Housing of a mains-powered grease pump: dry motor room below, grease bowl above. 4,000 a year. Heights are from its bottom edge, distances from the upright shaft, in mm.
- Host plate 120 behind; M8 bolts 180 apart, 97 up, or 162 apart, 109 up.
- Gearmotor hangs by three M6 legs on a 50.8 circle, leg faces 90 up; shaft seal 26 × 7.
- Pump elements, M22 × 1.5 with O-ring 19.5 × 2, enter right, front and left, 88 out and 111 up, axes 5.5 anticlockwise of the shaft. One pushes outward with 1,000 N; the shaft takes the reaction.
- G1/8: two returns, one filler.
- Clear reservoir twists on by four inward lugs (bore 170.6, tops 135.7 up); its sealing bore is 164.8.
- Reed sensor 6 × 45, upright, 50 behind the shaft, dry.
- Timer board with four switches behind the front, under a 73 × 86 film.
- Mains inlet 28 square, left.
- Power supply 86 × 50 × 30 hangs in the motor room by two 2.9 tapping screws, seats 76 up: one 76 left and 54 behind, one 94 straight behind.
- Cover closes the bottom on a gasket, by ten 2.5 tapping screws; its lip stands 3 up inside the wall.
- Grease, −20 to +60 °C, jet washing on the motor room.

Dry room, bowl, ports and wings in one piece leave few joints for a jet to find, so I mould it in glass-filled, flame-retardant nylon. One core forms the motor room, the cavity forms the bowl, and four slides form the outside. Walls are 3 mm, and the shoulder dips beside each port boss to keep them even. Port threads are tapped afterwards in cored holes.

The 1,000 N acts 21 mm above the motor's seat and tries to tilt the floor. Two ring ribs and six spokes, 2.4 mm thick at their edge, carry it into the bowl's cone. The floor is 5.1 mm thick at the motor screws, 0.1 more than the 5 mm steel sleeves that go there, so it is nipped but cannot be crushed.

The sensor stands in a hollow post with a closed 1.5 mm roof, so it never meets grease. The four keys are tongues of the front wall on arms 1 mm thick, which need no separate buttons.

CAD program (CadQuery, mm):

```python
"""Base. Its bottom edge lies at z = 10, the shaft is the Z axis and the front faces -Y."""

import math
import cadquery as cq

WALL, DRAFT = 3, 1
SEAM_Z, EAVE_Z, SHOULDER_Z, WING_Z, RIM_Z = 10, 93, 134, 137, 160.5
PANEL_X, NOSE_X, FLANK_X, SIDE_X = 38.5, 81.5, 88.5, 101
PANEL_Y, NOSE_Y, BACK_Y, NOSE_R = -89, -84, 120, 38
EAR_X, EAR_Z, EAR_D = 44, 108, 8.5
MOUNT_D, MOUNT_HOLES = 9.3, [(90, 107), (81, 119)]
WING_POCKET = [(22, 66), (45, 111.4), (110, 112)]
LABELS = [(FLANK_X, -12, 50, 84), (SIDE_X, 68, 86, 76)]  # x, y, width, height
NECK_R, BOWL_R, SHELF_Z, WELL_R, WELL_Z, MOTOR_Z = 80, 76.5, 122.5, 34, 104, 100  # bowl
# hollow posts, with the level sensor in the inner one
POSTS, POST_Z, POST_ROOF = [cq.Location((0, 50, 0)), cq.Location((0, 68, 0))], 155, 1.5
RIB_Z, RIB_T, RIB_RINGS = 88, 2.4, (14.5, 36)  # under the bowl
COVER_SCREWS = [(49, -73, -80), (74, 0, 0), (89, 27, -67), (91, 110, 90), (30, 110, 90)]  # x, y, way to the wall
LIP_H = 3
COVER_SCREW_D = 2.5
TAPPING_D = 2.9
PORT_FACE, PORT_Z, PORT_OFFSET, PORT_BOSS, PORT_LENGTH = 88, 121, 5.5, 29, 28
PORT_D, PORT_CORE, PORT_TAP, TROUGH_L = 22, 20.5, 25, 63
GLAND_D = 23
RELIEF_Z = -7
G8_D = 9.73
G8_CORE = 8.8
SMALL_Z, SMALL_BOSS, SMALL_DEPTH, SMALL_TAP, RETURN_Y, FILL_X = 126.5, 18, 36, 12, -45, -32


def turn(angle):
    return cq.Location((0, 0, 0), (0, 0, 1), angle)


PORTS = [turn(a) * cq.Location(cq.Plane((PORT_FACE, PORT_OFFSET, PORT_Z), (0, 1, 0), (1, 0, 0))) for a in (0, -90, 180)]
RETURNS = [cq.Location((s * (PORT_FACE - 1), RETURN_Y, SMALL_Z), (0, 0, 1), s * 90)
           * cq.Location((0, 0, 0), (1, 0, 0), 90) for s in (-1, 1)]
FILL = cq.Location((FILL_X, -PORT_FACE, SMALL_Z), (1, 0, 0), 90)
TAPPED = [(PORTS, PORT_D, PORT_CORE, PORT_TAP, PORT_LENGTH),
          ([*RETURNS, FILL], G8_D, G8_CORE, SMALL_TAP, SMALL_DEPTH)]
SKIRT_BORE = 87
SEAL_R = 82.4
LUG_Z = 146
LUG_FROM = -38
LUG_TO = 16
ORING_Z = 156.8
SEAL_D, SEAL_H, SEAL_Z, SPIGOT_D = 26, 7, 103, 20  # DIN 3760
LIMITER_D = 8
LIMITER_L = 5
NIP = 0.1
MOTOR_WASHER_D = 18
LEG_GLAND_D = 12
LEG_GLAND_H = 1.15
PAD_Z = MOTOR_Z + LIMITER_L + NIP
MOTOR_ANGLE = 105
MOTOR_SCREWS = [turn(MOTOR_ANGLE + a) * cq.Location((25.4, 0, 0)) for a in (0, 120, 240)]
SUPPLY_SCREWS = [cq.Location((-76, 54, 86)), cq.Location((0, 94, 86))]
OVERLAY_W, OVERLAY_H, OVERLAY_R, OVERLAY_T, OVERLAY_Z = 73, 86, 6, 0.3, 59
DISPLAYS, PANE, LAMPS, LAMP_D = [(-20, 85), (1, 85)], (18, 14.5), [(27.5, 92), (27.5, 79.5)], 4
KEYS, KEY_Z, KEY_PITCH, KEY, FILM_T = 4, 31, 15.5, (11, 10.5), 0.15
KEY_SLIT = 1
KEY_ARM = 18
KEY_ARM_T = 1
KEY_GAP = 0.3
SWITCH_H = 9.5
WINDOW, WINDOW_T, WINDOW_Z = (62, 20), 1.2, 85.5  # under the overlay
BOARD, BOARD_T, FORK_DEPTH = (78, 80), 1.6, 2.5
BRACKET_X = 34.5
BRACKET_REACH = 3.7
BRACKETS = [(s * BRACKET_X, KEY_Z) for s in (-1, 1)]
SOCKET_W = 28
SOCKET_SCREWS = 20
FRONT = cq.Location((0, PANEL_Y, SEAM_Z), (1, 0, 0), 90 - DRAFT) * cq.Location((0, -SEAM_Z, -OVERLAY_T))
TONGUES = [FRONT * cq.Location(((i - (KEYS - 1) / 2) * KEY_PITCH, KEY_Z, OVERLAY_T - WALL)) for i in range(KEYS)]
BOARD_Y = TONGUES[0].toTuple()[0][1] + KEY_GAP + SWITCH_H
BOARD_SCREWS = [cq.Location((x, BOARD_Y + BOARD_T + BRACKET_REACH, z), (0, 0, 1), 90) for x, z in BRACKETS]
SOCKET_PAD = cq.Plane((-100.5, 44, 72), (0, -1, 0), (-1, 0, 0))
COLUMNS = [cq.Location((s * x, y, SEAM_Z), (0, 0, 1), 90 + s * (a - 90)) for x, y, a in COVER_SCREWS for s in (-1, 1)]


def placed(body, places):
    """The body at each of the places."""
    return cq.Workplane().newObject([body.val().moved(place) for place in places]).combine()


def turned(*outline):
    """A body of revolution from (radius, z) corners."""
    return cq.Workplane("XZ").polyline(outline).close().revolve(360, (0, 0, 0), (0, 1, 0))


def ring(inner, outer, low, high):
    return turned((inner, low), (outer, low), (outer, high), (inner, high))


def cone(bottom, top, low, high):
    return turned((0, low), (bottom, low), (top, high), (0, high))


def rod(radius, length):
    return cq.Workplane("XY").circle(radius).extrude(length)


def rounded(width, height, corner, thickness):
    """A plate with round corners."""
    return cq.Workplane("XY").rect(width, height).extrude(thickness).edges("|Z").fillet(corner)


def both_sides(*half):
    return [*half, *[(-x, y) for x, y in reversed(half) if x]]


def lugs(inner, outer, low, high, start, end):
    """Four lengths of a ring, with their ends square to the sides of the base."""
    strip = (
        cq.Workplane("XY", origin=(0, 0, low))
        .polyline([(start, -100), (end, -100), (end, -50), (start, -50)]).close()
        .extrude(high - low)
    )
    return placed(ring(inner, outer, low, high).intersect(strip), [turn(a) for a in (0, 90, 180, 270)])


def block(inset, *half):
    """A drafted block of the housing, from the right half of its plan at the seam."""
    plan = cq.Workplane("XY", origin=(0, 0, SEAM_Z)).polyline(both_sides(*half)).close()
    if inset:
        plan = plan.offset2D(-inset)
    return plan.extrude(SHOULDER_Z - SEAM_Z - inset, taper=DRAFT)


def hull(inset):
    """The housing's outside, or with an inset its inside."""
    x, y, r = NOSE_X - inset, NOSE_Y + inset, NOSE_R - inset
    nose = (
        cq.Workplane("XY", origin=(0, 0, SEAM_Z))
        .moveTo(x, y + r)
        .lineTo(x, -inset)
        .lineTo(-x, -inset)
        .lineTo(-x, y + r)
        .tangentArcPoint((r - x, y), relative=False)
        .lineTo(x - r, y)
        .tangentArcPoint((x, y + r), relative=False)
        .close()
        .extrude(SHOULDER_Z - SEAM_Z - inset, taper=DRAFT)
        .faces(">Z").edges().fillet(9 - inset)
    )
    panel = (
        block(inset, (PANEL_X + 1, PANEL_Y), (PANEL_X + 19, -60))
        .faces(">Z").edges().fillet(5 - inset)
    )
    flanks = (
        block(inset, (60, -58), (FLANK_X, -42), (FLANK_X, 34))
        .faces(">Z").edges().fillet(9 - inset)
    )
    roof = (
        cq.Workplane("XZ", origin=(0, 0, EAVE_Z - inset))
        .polyline(both_sides((SIDE_X + 1, -EAVE_Z), (SIDE_X + 1, 0), (62, 10), (0, 12))).close()
        .extrude(-2 * BACK_Y)
    )
    rear = block(inset, (70, 8), (SIDE_X, 21), (SIDE_X, BACK_Y)).intersect(roof)
    neck = turned((0, EAVE_Z), (NECK_R - inset, EAVE_Z), (NECK_R - 1.2 * inset, SHELF_Z), (0, SHELF_Z))
    return neck.add(nose).add(panel).add(flanks).add(rear).combine()


def saddles(grow):
    """The shoulder dips to each side of a port boss, which keeps the wall even."""
    dips = cq.Workplane()
    for places, r, length in ((PORTS, PORT_BOSS / 2, PORT_LENGTH), ([*RETURNS, FILL], SMALL_BOSS / 2, SMALL_DEPTH)):
        dip = (
            cq.Workplane("XY")
            .polyline(both_sides((r - 2.8 + grow, -0.5), (r + 5 + grow, 16))).close()
            .extrude(-length)
        )
        dips = dips.union(placed(dip, places))
    return dips


def below(z, lean):
    """The room under a plane that rises inwards from the side by an angle."""
    rise = math.tan(math.radians(lean))
    return (
        cq.Workplane("XZ", origin=(SIDE_X, -1, z))
        .polyline([(-SIDE_X, -RIM_Z), (20, -RIM_Z), (20, -20 * rise), (-SIDE_X, SIDE_X * rise)]).close()
        .extrude(-2 * BACK_Y)
    )


def wing():
    """The right mounting wing: a back plate, a slanted web and a roof round an open pocket."""
    pocket = (
        cq.Workplane("XY")
        .polyline([(22, 0), (110, 0), *reversed(WING_POCKET)]).close()
        .extrude(RIM_Z)
        .intersect(below(WING_Z - WALL, -0.6))
    )
    body = (
        cq.Workplane("XY", origin=(0, 0, EAVE_Z - 1))
        .moveTo(86, 22)
        .threePointArc((96.5, 75), (100, WING_POCKET[-1][1]))
        .lineTo(99.9, BACK_Y)
        .lineTo(59, BACK_Y)
        .lineTo(58, BACK_Y - 1)
        .lineTo(45, BACK_Y - 1)
        .lineTo(19, 68)
        .lineTo(60, 22)
        .close()
        .extrude(RIM_Z - EAVE_Z)
        .intersect(below(WING_Z, 0.6))
        .cut(pocket)
    )
    core = (  # cored from behind
        cq.Workplane("XZ", origin=(0, BACK_Y, 0))
        .polyline([(47, 104), (62, 103.5), (97, 94.5), (97, WING_Z - WALL), (47, WING_Z - WALL)]).close()
        .extrude(5)
    )
    for x, z in MOUNT_HOLES:
        core = core.cut(cq.Workplane("XZ", origin=(x, BACK_Y, z)).circle(9).extrude(5))
    holes = cq.Workplane("XZ", origin=(0, BACK_Y + 10, 0)).pushPoints(MOUNT_HOLES).circle(MOUNT_D / 2).extrude(20)
    return body.cut(core).cut(holes)


def bowl_room():
    """The grease side of the base: a shelf, a trough from each port and a well round the cam"""
    washer = cq.Workplane("XY", origin=(0, 0, WELL_Z)).circle(MOTOR_WASHER_D / 2 + 0.5).extrude(PAD_Z - WELL_Z)
    return (
        turned((0, WELL_Z), (WELL_R, WELL_Z), (64, SHELF_Z), (BOWL_R - 0.5, SHELF_Z), (BOWL_R, RIM_Z), (0, RIM_Z))
        .union(placed(rod(PORT_D / 2, -TROUGH_L), PORTS))
        .cut(placed(rod(PORT_BOSS / 2, -PORT_LENGTH), PORTS))
        .cut(cone(SEAL_D / 2 + WALL + 0.2, SEAL_D / 2 + WALL, WELL_Z, SEAL_Z + SEAL_H))
        .cut(placed(washer, MOTOR_SCREWS))
        .cut(placed(cone(6.5, 5.2, WELL_Z, POST_Z), POSTS))
    )


def column():
    """A screw column on a web from the wall"""
    web = cq.Workplane("XY", origin=(8, 0, SHOULDER_Z)).rect(16, 3.6).extrude(-SHOULDER_Z, taper=DRAFT / 2)
    # clears the cover's lip
    notch = cq.Workplane("XY", origin=(3.5, 0, 0)).box(16, 4, LIP_H + 1, centered=(False, True, False))
    return turned((0, 0), (2.5, 0), (3.1, 67), (3.7, SHOULDER_Z), (0, SHOULDER_Z)).union(web).cut(notch)


def board_forks():
    """The board goes up into two forks, and its brackets are screwed to their columns from below"""
    top = OVERLAY_Z + BOARD[1] / 2
    middle = BOARD_Y + BOARD_T / 2
    height = SHOULDER_Z - top
    spread = 2 * height * math.tan(math.radians(DRAFT))
    slot = (
        cq.Workplane("YZ", origin=(-BOARD[0], middle, top))
        .polyline(both_sides((BOARD_T / 2 + 0.7, -FORK_DEPTH), (BOARD_T / 2 + 0.1, 1 - FORK_DEPTH),
                             (BOARD_T / 2 + 0.05, 0.5))).close()
        .extrude(2 * BOARD[0])
    )
    return (
        cq.Workplane("XY", origin=(0, middle, SHOULDER_Z - FORK_DEPTH))
        .rarray(2 * BRACKET_X, 1, 2, 1)
        .rect(WALL + spread, BOARD_T + 4.4 + spread)
        .extrude(-height, taper=DRAFT)
        .cut(slot)
    )


def floor_ribs():
    """Two rings and six spokes lead the pumping force from the motor's legs into the bowl's cone"""
    foot, root = RIB_T / 2, RIB_T / 2 + 0.35
    spoke = (
        cq.Workplane("YZ", origin=(RIB_RINGS[0], 0, 0))
        .polyline(both_sides((foot, RIB_Z), (root, SHELF_Z))).close()
        .extrude(BOWL_R)
    )
    ribs = (
        placed(spoke, [turn(MOTOR_ANGLE + angle) for angle in range(30, 360, 60)])
        .intersect(turned((0, RIB_Z), (44, RIB_Z), (BOWL_R, SHELF_Z), (0, SHELF_Z)))
    )
    for r in RIB_RINGS:
        ribs = ribs.union(turned((r - foot, RIB_Z), (r + foot, RIB_Z), (r + root, SHELF_Z), (r - root, SHELF_Z)))
    return ribs


def motor_room():
    """The dry side of the base, with its screw columns and pads"""
    bowl = turned((0, MOTOR_Z), (WELL_R + 1, MOTOR_Z), (65, SHELF_Z - 3.5), (NECK_R - 0.5, SHELF_Z - 3.5),
                  (NECK_R, WING_Z), (0, WING_Z))
    socket_columns = (
        cq.Workplane("XY", origin=(SOCKET_PAD.origin.x, SOCKET_PAD.origin.y, MOTOR_Z))
        .rarray(1, SOCKET_SCREWS, 1, 2)
        .rect(20, 6)
        .extrude(-42, taper=DRAFT / 2)
    )
    return (
        hull(WALL)
        .cut(bowl)
        .cut(placed(rod(PORT_BOSS / 2, -TROUGH_L), PORTS))
        .cut(placed(rod(SMALL_BOSS / 2, -SMALL_DEPTH - 12), [*RETURNS, FILL]))
        .cut(saddles(WALL))
        .cut(placed(column(), COLUMNS + BOARD_SCREWS))
        .cut(board_forks())
        .cut(floor_ribs())
        .cut(socket_columns)
        .cut(placed(cone(3, 3.3, 0, 20), SUPPLY_SCREWS))
        .union(placed(cone(3.65, 3.15, MOTOR_Z, POST_Z - POST_ROOF), POSTS))
    )


def key_tongue(slit, thickness):
    """A key of the front wall on its springy arm, between the overlay and a switch, or with a slit its opening"""
    width, height = (size + 2 * (slit - KEY_SLIT) for size in KEY)
    arm = cq.Workplane("XY").box(width, KEY_ARM, thickness, centered=(True, False, False))
    return rounded(width, height, 0.8 + slit, WALL - FILM_T).union(arm)


tapped = True

right_wing = wing()
base = hull(0).cut(saddles(0)).union(right_wing).union(right_wing.mirror("YZ"))

# Label fields on the flanks
for x, y, width, height in LABELS:
    label = cq.Workplane("XY").box(0.6, width, height, centered=(True, True, False))
    base = base.cut(placed(label, [cq.Location((s * x, y, SEAM_Z), (0, 1, 0), -s * DRAFT)
                                   * cq.Location((0, 0, WALL)) for s in (-1, 1)]))

# A low pad to each side of the panel
base = base.union(
    cq.Workplane(cq.Plane(cq.Location((0, NOSE_Y + 0.5, OVERLAY_Z), (1, 0, 0), -DRAFT)))
    .rarray(2 * EAR_X + 4, 1, 2, 1)
    .box(9, 2, 26, centered=(True, False, True))
)

# Neck: a groove for the O-ring, and bayonet lugs with a stop and a detent each
detent = cq.Workplane("XY", origin=(LUG_TO + 2, 0.4 - NECK_R, LUG_Z)).slot2D(8.4, 3, 90).extrude(-5)
base = (
    base
    .union(ring(0, NECK_R, SHELF_Z, RIM_Z))
    .union(ring(0, SEAL_R - 0.3, ORING_Z - 4.4, RIM_Z).edges(">Z").chamfer(0.6))
    .cut(ring(NECK_R, SEAL_R, ORING_Z - 1.9, ORING_Z + 1.9))
    .union(lugs(BOWL_R, SKIRT_BORE - 0.3, LUG_Z, LUG_Z + 3.5, LUG_FROM - 3, LUG_TO + 4))
    .union(lugs(BOWL_R, SKIRT_BORE - 0.3, LUG_Z - 5, LUG_Z, LUG_FROM - 3, LUG_FROM))
    .union(placed(detent, [turn(a) for a in (0, 90, 180, 270)]))
)

# Port bosses, panel with its ears, pad of the power inlet
ear_block = (
    cq.Workplane("YZ", origin=(EAR_X - 2.5, NOSE_Y + 6, EAR_Z + 8))
    .rect(10, 26)
    .extrude(10)
    .edges("|X").fillet(3)
)
ears = (
    cq.Workplane("XZ", origin=(0, PANEL_Y, EAR_Z))
    .rarray(2 * EAR_X - 4, 1, 2, 1).slot2D(4 + EAR_D, EAR_D)
    .rarray(2 * EAR_X, 1, 2, 1).circle(1.6)
    .extrude(-8)
)
base = (
    base
    .union(placed(rod(PORT_BOSS / 2, -PORT_LENGTH), PORTS))
    .union(placed(rod(SMALL_BOSS / 2, -30), [*RETURNS, FILL]))
    .union(ear_block)
    .union(ear_block.mirror("YZ"))
    .union(ears)
    .union(cq.Workplane(SOCKET_PAD).rect(SOCKET_W + 6, SOCKET_W + 6).extrude(-2))
    .cut(motor_room())
    .cut(bowl_room())
)

# Ports
gland = turned((0, 0), (GLAND_D / 2 + 0.5, 0), (GLAND_D / 2, -1.2), (GLAND_D / 2, RELIEF_Z), (0, RELIEF_Z))
base = base.cut(placed(gland, PORTS))
for places, d, core, tap_depth, depth in TAPPED:
    base = base.cut(placed(rod(core / 2, -depth), places))
    if tapped:
        base = base.cut(placed(rod(d / 2, -tap_depth), places))

# Seal seat, and screw holes for motor, cover, board and power supply
seat_z = SEAL_Z + SEAL_H
base = base.cut(turned((0, seat_z - 12), (SPIGOT_D / 2, seat_z - 12), (SPIGOT_D / 2, SEAL_Z),
                       (SEAL_D / 2, SEAL_Z), (SEAL_D / 2, seat_z), (0, seat_z)))
for d, depth in ((LIMITER_D, 2 * LIMITER_L), (LEG_GLAND_D, LEG_GLAND_H)):
    base = base.cut(placed(ring(0, d / 2, MOTOR_Z, MOTOR_Z + depth), MOTOR_SCREWS))
for d, mouths in ((COVER_SCREW_D, COLUMNS + BOARD_SCREWS), (TAPPING_D, SUPPLY_SCREWS)):
    base = base.cut(placed(cone(d / 2 - 0.15, d / 2 - 0.25, 0, 11), mouths))

# Power inlet
base = base.cut(cq.Workplane(SOCKET_PAD).box(13, 22, 10)).cut(
    cq.Workplane(SOCKET_PAD)
    .rarray(SOCKET_SCREWS, SOCKET_SCREWS, 2, 2)
    .circle(TAPPING_D / 2 - 0.25)
    .extrude(-8)
)

# Panel: recesses for the overlay, for the window, and where the overlay gives over the keys
for size, z, corner, depth in (((OVERLAY_W, OVERLAY_H), OVERLAY_Z, OVERLAY_R, -2 * OVERLAY_T),
                               (WINDOW, WINDOW_Z, 2, WINDOW_T), (WINDOW, KEY_Z, 2, WINDOW_T)):
    recess = rounded(size[0] + 0.4, size[1] + 0.4, corner, -depth)
    base = base.cut(placed(recess, [FRONT * cq.Location((0, z, 0))]))
base = (
    base
    .cut(cq.Workplane(cq.Plane(FRONT)).pushPoints(DISPLAYS).box(*PANE, 2 * WALL))
    .cut(cq.Workplane(cq.Plane(FRONT)).pushPoints(LAMPS).circle(LAMP_D / 2).extrude(-WALL))
    .cut(placed(key_tongue(KEY_SLIT, WALL), TONGUES))
    .union(placed(key_tongue(0, KEY_ARM_T), TONGUES))
)

result = base
```
